Each camera pod of an outdoor robot is screwed on from inside, with a long key that enters through a hole in the pod's far wall. Afterwards the hole must be closed against rain.

- The hole is round, 25 mm across, in an aluminium wall 5 mm thick, painted outside.
- A sheet-metal sunshade lies flat on the outside of that wall and covers the hole, so nothing may stand out.
- Wiring passes behind the wall.
- The hole is opened again only when a pod is taken off, perhaps once in a robot's life.
- Sun, frost and rain; no load.
- Two for each robot, 240 a year.

A threaded plug would need a thread in a 5 mm wall, and a head that the sunshade leaves no room for. Since the hole is hardly ever opened, a glued disc is enough: it is prised out and replaced by a new one.

The disc is cut from 4 mm EPDM sheet, which stands weather and frost, to the hole's own 25 mm. Being soft, it needs no play, and its whole edge takes glue. Set flush with the outer face, it lets the sunshade lie flat and ends 1 mm short of the wall's inner face, clear of the wiring.

The model, in CadQuery:

```python
"""Pod plug."""

import cadquery as cq

POD_PLUG_D = 25
POD_PLUG_T = 4


def make_pod_plug():
    """Closes the hole through which the pod is screwed on"""
    return cq.Workplane("XY").circle(POD_PLUG_D / 2).extrude(POD_PLUG_T)


result = make_pod_plug()
```
